White top cover of a toy drone; it closes the body and frames two lit eyes. Datum: centre of the drone, heights from the floor, nose toward -y.

- Frame bosses, 3.3 mm across with 1.1 mm holes: (±10.3, 19.3), tops at 34.9, and (0, -38), top at 29.4.
- Battery cage below: 28.8 mm wide, y -26.4 to 26.6, top at 32.9.
- A stud deck, 16.6 mm wide with its top at 36.5, runs along the middle from y = 9 to -34.7. Its side flanges, at 35.15, must be held down.
- Behind the deck a battery latch lifts upward and needs free air.
- Propellers: 68 mm across about (±44, ±44), lower blade edge at 37.9 where they pass over the nose.
- A black face sits behind the nose, with eyes at (±9.4, 25.3). Two 2.0 mm pegs on it, at (±13.9, 31), point forward and need a hold.
- Falls from 2 m, sunlight. 300,000 a year.

Deck and latch need the middle, so the canopy is a U in plan: two side shells joined by the nose and open at the tail. Its inner edges stand 0.1 mm off the deck and lie over the deck's flanges.

PC-ABS takes the knocks, and a polished mould gives the gloss without paint. Sunlight yellows plain PC-ABS and makes it brittle, so the grade must be UV-stabilised. The skin is 1 mm. Its top falls toward the sides and nose, which keeps it about 3 mm under the blades where they sweep across.

Three 1.4 x 4 mm screws hold it. Each goes through a 1.2 mm pad and 2.8 mm into its boss, with the head on a flat 3 mm seat. Forks under the rear pads slide onto the bosses from the front and locate the tail before any screw is in.

The eye openings are 8 mm and widen forward by 1 degree a side, so one front slide forms them with the rest of the nose. Holes of 1.96 mm grip the face's pegs. The inside of the nose is undercut, which takes a lifter in the core.

CAD program (CadQuery, mm):

```python
"""Canopy."""

import math
import cadquery as cq

DRAFT = 0.7
CANOPY_HOLE = 1.8
COUNTERBORE = 3.0
BOSS_D = 3.3
REAR_SCREW, NOSE_SCREW = (10.3, 19.3, 36.1), (0, -38, 30.6)  # where the heads bear
TOP_SCREWS, PAD_T = [REAR_SCREW, (-REAR_SCREW[0], *REAR_SCREW[1:]), NOSE_SCREW], 1.2
SEAT_H, SEAT_PLAY, LEAD_IN = 0.8, 0.15, 0.3  # the forks on the frame's rear bosses: depth, play and lead-in
SKIN, BROW_STEP = 1.0, 0.35
CROWN_X = (0, 8.5, 14.5, 19)
CROWN = [  # y, then the height at each of CROWN_X
    (29, 34.9, 34.7, 33.9, 32.0), (19, 36.2, 36.0, 34.9, 32.2), (9, 36.6, 36.4, 35.3, 32.6),
    (-1, 36.6, 36.4, 35.4, 33.0), (-11, 36.6, 36.4, 35.4, 33.6), (-19, 36.2, 36.0, 35.2, 34.0),
    (-27, 34.4, 34.5, 34.5, 34.0), (-36, 31.7, 32.1, 32.8, 33.0), (-46, 28.0, 28.8, 30.4, 31.6)]
TAIL_EDGE = [(14.3, 26.6), (15.8, 17), (16.8, 8.5), (17, 3.4)]
WAIST_X, WAIST_REAR, WAIST_FRONT, TAIL_INNER = 14.6, 2.8, -26.2, 23.1
CREASE = [(15.2, -27), (7, -38.7), (0, -40.5)]
NOSE = [  # height, y of the tip, the corner's x and y, half width at NOSE_BACK
    (18, -40.2, 13.3, -33.4, 14.6), (21, -41.4, 14.1, -34, 15.2), (25, -42.6, 15, -34.6, 15.9),
    (31, -43.5, 16.2, -35.4, 16.9), (36, -43.8, 16.7, -35.8, 17.2)]
NOSE_BACK, HEAD_ROOM = -24, 32.9
CHEEK_EDGE = [(-32.1, 18), (-27.3, 36)]  # y, z
EYE_X = 9.4
EYE_Z = 25.3
EYE_D = 8
MASK = [(0, 24.9), (3.7, 25.6), (5.6, 28), (8, 27), (11, 23), (10.2, 21), (12.3, 18.6), (17, 19.9), (17, 10)]  # cut from the nose, x and z
BROW_PEG, BROW_PEG_D, BROW_SINK = (13.9, 31), 2.0, 2.7
BROW_Y, BROW_SLANT = -38, 43  # where the hole's axis leaves the brow, and the brow's angle there
DECK_X = 8.3
DECK_GAP = 0.1
DECK_NOSE = [(DECK_X, -17), (7.3, -24.8), (5.3, -30), (2.9, -33.3), (0, -34.7)]


def block(x, y, z):
    """A box between two values on each axis."""
    return cq.Workplane("XY", origin=(x[0], y[0], z[0])).box(x[1] - x[0], y[1] - y[0], z[1] - z[0], centered=False)


def pin(x, y, z0, z1, d, draft=0.0):
    """A round boss or core that is d across at z0 and narrows toward z1."""
    start, way, length = cq.Vector(x, y, z0), cq.Vector(0, 0, z1 - z0), abs(z1 - z0)
    if not draft:
        return cq.Workplane(obj=cq.Solid.makeCylinder(d / 2, length, start, way))
    end_radius = d / 2 - length * math.tan(math.radians(draft))
    return cq.Workplane(obj=cq.Solid.makeCone(d / 2, end_radius, length, start, way))


def level(z):
    return cq.Workplane("XY", origin=(0, 0, z))


def facing_front(y):
    """The plane of x and z at y; it extrudes toward the nose."""
    return cq.Workplane("XZ", origin=(0, y, 0))


def both_sides(points):
    """The points of the +X half, then their mirror images in reverse."""
    return [*points, *[(-p[0], *p[1:]) for p in reversed(points) if p[0]]]


def bow(row, inset=0.0):
    """A level section of the nose: an arc between two corners, and sides that run back."""
    z, tip, x, y, half = row
    corner, side = (x - inset, y + 0.4 * inset), (half - inset, NOSE_BACK)
    return (
        level(z)
        .moveTo(-corner[0], corner[1])
        .threePointArc((0, tip + inset), corner)
        .polyline(both_sides([side]), includeCurrent=True)
        .close()
        .val()
    )


def under_crown(lift):
    """All that lies under the canopy's upper surface, raised by lift."""
    sections = []
    for y, *heights in CROWN:
        points = both_sides([(x, z + lift) for x, z in zip(CROWN_X, heights)][::-1])
        section = (
            facing_front(y)
            .spline(points)
            .lineTo(-CROWN_X[-1], 10)
            .lineTo(CROWN_X[-1], 10)
            .close()
        )
        sections.append(section.val())
    return cq.Workplane(obj=cq.Solid.makeLoft(sections))


def nose_body(inset):
    return cq.Workplane(obj=cq.Solid.makeLoft([bow(row, inset) for row in NOSE]))


def eye_room(way, d, y0, y1, draft=0.0):
    """Round about an eye's axis: d across at y0, and narrowing toward y1."""
    return pin(0, 0, y0, y1, d, draft).rotate((0, 0, 0), (1, 0, 0), -90).translate((way * EYE_X, 0, EYE_Z))


def brow_peg(way, d, y0, y1):
    return pin(0, 0, y0, y1, d).rotate((0, 0, 0), (1, 0, 0), -90).translate((way * BROW_PEG[0], 0, BROW_PEG[1]))


def brow_cone(way, *cuts):
    """About a brow hole's axis, between cuts along the brow. Each cut is a height over the brow and a diameter."""
    sections = []
    for height, d in cuts:
        plane = cq.Plane((way * BROW_PEG[0], BROW_Y - height, BROW_PEG[1]), (way, 0, 0), (0, -1, 0))
        tilted = cq.Workplane(plane.rotated((0, BROW_SLANT, 0)))
        sections.append(tilted.ellipse(d / 2 / math.cos(math.radians(BROW_SLANT)), d / 2).val())
    return cq.Workplane(obj=cq.Solid.makeLoft(sections, True))


def boss_fork(x, y, z):
    """Under a rear pad of the canopy: it slides onto the frame's boss from the front."""
    way, inner = math.copysign(1, x), BOSS_D / 2 + SEAT_PLAY / 2
    mouth = [(x + way * u, y + v) for u, v in ((-4, 0), (inner, 0), (inner + LEAD_IN, 2), (-4, 2))]
    return (
        pin(x, y, z - PAD_T - SEAT_H, z, 2 * (inner + 0.8), -DRAFT)
        .intersect(under_crown(-SKIN / 2))
        .intersect(block(sorted((x - way * 1.2, x + way * 4)), (y - 4, y + 1.6), (z - 4, z + 1)))
        .cut(pin(x, y, z - 4, z - PAD_T, 2 * inner))
        .cut(level(z - 4).polyline(mouth).close().extrude(4 - PAD_T))
    )


def head_body():
    """Brow, cheeks and fangs."""
    (y0, z0), (y1, z1) = CHEEK_EDGE
    room = (
        nose_body(SKIN)
        .intersect(block((-30, 30), (-60, 0), (0, HEAD_ROOM)))
        .intersect(under_crown(-0.7))
    )
    before_cheek_edge = (
        cq.Workplane(cq.Plane((0, y0, z0), (1, 0, 0), (0, z0 - z1, y1 - y0)))
        .rect(60, 80)
        .extrude(40)
    )
    inside_crease = (
        level(28.5)
        .moveTo(-CREASE[1][0], CREASE[1][1])
        .threePointArc(CREASE[2], CREASE[1])
        .polyline(both_sides([CREASE[0], (CREASE[0][0], -20)]), includeCurrent=True)
        .close()
        .extrude(10)
    )
    return (
        nose_body(0)
        .intersect(under_crown(BROW_STEP))
        .cut(room)
        .intersect(before_cheek_edge)
        .cut(inside_crease)
    )


_, tip, x, y, _ = NOSE[3]
corner = (x - SKIN / 2, y + 0.2)
waist = [(corner[0] + 0.6, -28.1), (WAIST_X, WAIST_FRONT), (WAIST_X, WAIST_REAR), TAIL_EDGE[-1]]
outline = (
    level(25)
    .moveTo(-corner[0], corner[1])
    .threePointArc((0, tip + 0.65), corner)
    .polyline(waist, includeCurrent=True)
    .spline(TAIL_EDGE[-2::-1], includeCurrent=True)
    .polyline(both_sides([(DECK_X + DECK_GAP, TAIL_INNER)]) + [(-TAIL_EDGE[0][0], TAIL_EDGE[0][1])], includeCurrent=True)
    .spline([(-a, b) for a, b in TAIL_EDGE[1:]], includeCurrent=True)
    .polyline([(-a, b) for a, b in waist[-2::-1]], includeCurrent=True)
    .close()
    .extrude(15)
)

# The deck's outline in plan.
side = [(x + DECK_GAP * x / DECK_X, y - DECK_GAP * (1 - x / DECK_X)) for x, y in DECK_NOSE]
shield = (
    level(25)
    .spline(both_sides(side), tangents=[(0, -1), (0, 1)])
    .lineTo(-side[0][0], 30)
    .lineTo(side[0][0], 30)
    .close()
    .extrude(15)
)

canopy = (
    outline.cut(shield)
    .intersect(under_crown(0))
    .cut(under_crown(-SKIN))
    .union(head_body())
)

# What is cut from the nose, straight from the front.
canopy = canopy.cut(facing_front(-25).polyline(both_sides(MASK)).close().extrude(25))
for way in (1, -1):
    canopy = canopy.cut(eye_room(way, EYE_D, -33, -46, -1))

for way in (1, -1):
    canopy = canopy.cut(brow_peg(way, BROW_PEG_D - 0.04, -34, -42))
    canopy = canopy.cut(brow_cone(way, (-0.45, BROW_PEG_D - 0.2), (0.15, BROW_SINK), (1.5, BROW_SINK + 0.05)))

x, y, z = NOSE_SCREW  # a web ties its pad to the nose
canopy = canopy.union(
    block((x - BOSS_D / 2 - 0.4, x + BOSS_D / 2 + 0.4), (y - 6, y), (z - PAD_T, z + 1))
    .intersect(under_crown(-SKIN / 2))
    .intersect(nose_body(SKIN / 2))
)

for x, y, z in TOP_SCREWS:
    canopy = canopy.union(pin(x, y, z - PAD_T, z + 0.1, BOSS_D + 0.7))
    canopy = canopy.cut(pin(x, y, z - PAD_T, z - 4, BOSS_D + 0.7))
    if x:
        canopy = canopy.union(boss_fork(x, y, z))
    canopy = canopy.cut(pin(x, y, z, z + 3, COUNTERBORE))
    canopy = canopy.cut(pin(x, y, z, z - 2, CANOPY_HOLE))

result = canopy
```
